The control box of a robot arm stands on the robot's deck. Its electronics sit in an open tray that forms back, top and bottom; this part closes the front and both ends.

Datum: middle of the tray's outer back face, x along the box, y up, z to the front, mm.
- Tray: 257 long, 160 high, edges up to z 73.
- Four standoffs with M4 threads end at z 74, at x ±115, y ±62.
- At each end an angle bracket ties the box to the deck, with M4 screws at y −66, z 13 and 63. The screws go in from outside, when the inside can no longer be reached.
- The whole box weighs about 2.6 kg and rides on a vehicle that brakes at 2.5 m/s².
- All connectors are in the tray's top and must stay free.
- Dry rooms. Yearly need: 100.

Three flat sides call for one sheet with two bends. I use 2 mm aluminium 5052-H32, which bends to an inside radius of 2 mm without cracking, laser cut and left bare.

The inside is 258 mm long, so the 257 mm tray slides in with 0.5 mm at each end. The front's inner face lies at z 74 on the four standoffs, and 4.5 mm holes take their M4 screws. Outside, the part measures 262 × 160 × 76 mm. Its end walls run back to z 0, flush with the tray's back. Top and bottom stay open, which leaves the connectors alone.

The ends carry the box on its brackets, but nobody can hold a nut inside after closing. Each end therefore has two 5.4 mm holes for M4 self-clinching nuts, pressed in before assembly. Braking adds only 2.6 × 2.5 = 6.5 N, so the plain 2 mm sheet needs no stiffening.

CAD program (FreeCAD, mm):

```python
"""Box case."""

import FreeCAD as App
import Part
from FreeCAD import Vector

CLEAR = {2.5: 2.7, 3: 3.4, 4: 4.5, 5: 5.5, 6: 6.6}
CLINCH_HOLE = 5.4  # for M4 self-clinching nuts
SHEET = 2
BOX_LENGTH = 262
BOX_HEIGHT = 160
BOX_DEPTH = 76
BOX_PILLARS = (230, 124)
ANGLE_SPAN = 50
ANGLE_HOLE = 14


def corners(dx, dy, x=0.0, y=0.0):
    """The four points of a dx by dy pattern about x, y."""
    return [(x + i * dx / 2, y + k * dy / 2) for i, k in ((1, 1), (-1, 1), (-1, -1), (1, -1))]


def rounded_block(length, width, height, radius):
    """A block standing on z = 0, centred in x and y, with its top edges along y rounded."""
    block = Part.makeBox(length, width, height, Vector(-length / 2, -width / 2, 0))
    edges = [
        e for e in block.Edges
        if abs(e.CenterOfMass.z - height) < 1e-6 and abs(e.CenterOfMass.y) < 1e-6
    ]
    return block.makeFillet(radius, edges)


CLINCH_HOLES = [(ANGLE_HOLE - BOX_HEIGHT / 2, BOX_DEPTH / 2 + side * ANGLE_SPAN / 2) for side in (1, -1)]

# the inside bend radius is one thickness
outside = rounded_block(BOX_LENGTH, BOX_HEIGHT, BOX_DEPTH, 2 * SHEET)
inside = rounded_block(BOX_LENGTH - 2 * SHEET, BOX_HEIGHT, BOX_DEPTH - SHEET, SHEET)
case = outside.cut(inside)

holes = [
    Part.makeCylinder(CLEAR[4] / 2, SHEET, Vector(x, y, BOX_DEPTH - SHEET))
    for x, y in corners(*BOX_PILLARS)
]
holes += [
    Part.makeCylinder(CLINCH_HOLE / 2, 2 * BOX_LENGTH, Vector(-BOX_LENGTH, y, z), Vector(1, 0, 0))
    for y, z in CLINCH_HOLES
]

result = case.cut(holes).removeSplitter()
Part.show(result)
```
